- Closes a 60-flap drum and holds the flaps' second ears.
- Datum: the face beside the flaps.
- Presses onto the drum's 7.5 mm D spigot, flat 0.6 mm deep, which runs from 3.5 mm inside the datum to 0.3 mm outside.
- 60 ears, 0.6 x 0.3 mm in section, reach 1.4 mm past the datum on a 12.5 mm radius.
- Turns on a 3 mm brass shaft that moves more slowly.
- Meets the next drum's end, 5.1 mm across, 5.3 mm outward, around the shaft, under 1 N.
- A light leaf spring rests on it 5.2 mm outward, at 10 mm radius, all the way round.
- A 2 mm phasing pin passes at 7.2 mm radius.
- Runs for years without oil in humid rooms; 50,000 a year.

I mould the disc in acetal, because it rubs on brass, on a spring leaf and on its neighbour without oil. It is 28 mm across and 1.5 mm thick, just over the ears' reach. The holes are 1 mm: the ears' diagonal is 0.67 mm, and 0.31 mm of web remains between holes.

A boss 11 mm across reaches 3.5 mm inward, so the D socket grips the spigot over its whole length. The socket is 0.08 mm smaller than the spigot and needs no glue, but the fit asks for close moulding.

Outward, a nose reaches to 5.3 mm and meets the next drum. It is 8.5 mm across at its root, wide enough to take the gate outside the face that rubs. A separate ring at 10 mm radius, 1.4 mm wide at its root, carries the leaf. Raising the whole disc to that height would make a thick lump that sinks and warps the ring of holes.

CAD program (OpenSCAD, mm):

```openscad
// Minute disc.

$fn = 96;
eps = 0.01;

ROD = 3;
RUN = 0.2;
TIGHT = -0.08;
SPIGOT = 7.5;
SPIGOT_FLAT = 0.6;
MINUTES = 60;
PIVOT_D = 1;
PIVOT_R = 12.5;
DISC_R = 14;
DISC_T = 1.5;
DISC_GAP = 0.2;
SOCKET = [-3.5, 0.3];
GAUGE_R = 7.2;  // the hole for the phasing pin
GAUGE_D = 2.1;
TAB_W = 4.4;
MINUTE_EDGE = -16.5;  // the edges of the flaps that face each other
HOUR_EDGE = -5.5;
HOLD_Y = MINUTE_EDGE + TAB_W + 0.8;
REST_R = 10;

nose = (HOUR_EDGE - MINUTE_EDGE) / 2 - DISC_GAP;
top = HOLD_Y + 0.2 - MINUTE_EDGE - DISC_GAP;

socket_r = (SPIGOT + TIGHT) / 2;
flat_x = SPIGOT_FLAT - socket_r;

// The half profile of a boss that stands on z0, with 1 degree of draft.
module hub(z0, z1, d) {
    polygon([[0, z0], [d / 2, z0], [d / 2 - abs(z1 - z0) * tan(1), z1], [0, z1]]);
}

// the leaf spring rests on this ring
module ring() {
    polygon([
        [REST_R - 0.7, DISC_T], [REST_R + 0.7, DISC_T],
        [REST_R + 0.6, top], [REST_R - 0.6, top]
    ]);
}

// a D section, with its flat toward -x
module socket() {
    translate([0, 0, SOCKET[0] - eps])
        linear_extrude(SOCKET[1] - SOCKET[0] + eps)
            intersection() {
                circle(socket_r);
                translate([flat_x, -socket_r - 1])
                    square(2 * socket_r + 2);
            }
}

module hole(d) {
    translate([0, 0, SOCKET[0] - eps])
        cylinder(d = d, h = nose - SOCKET[0] + 2 * eps);
}

difference() {
    rotate_extrude() {
        square([DISC_R, DISC_T]);
        hub(0, SOCKET[0], 11);
        hub(DISC_T, nose, 8.5);  // has room for its gate
        ring();
    }
    socket();

    // The rod's bore, the flaps' holes, and the gauge hole.
    hole(ROD + RUN);
    for (i = [0 : MINUTES - 1])
        rotate((i + 0.5) * 360 / MINUTES)
            translate([PIVOT_R, 0, 0])
                hole(PIVOT_D);
    translate([GAUGE_R, 0, 0])
        hole(GAUGE_D);
}
```
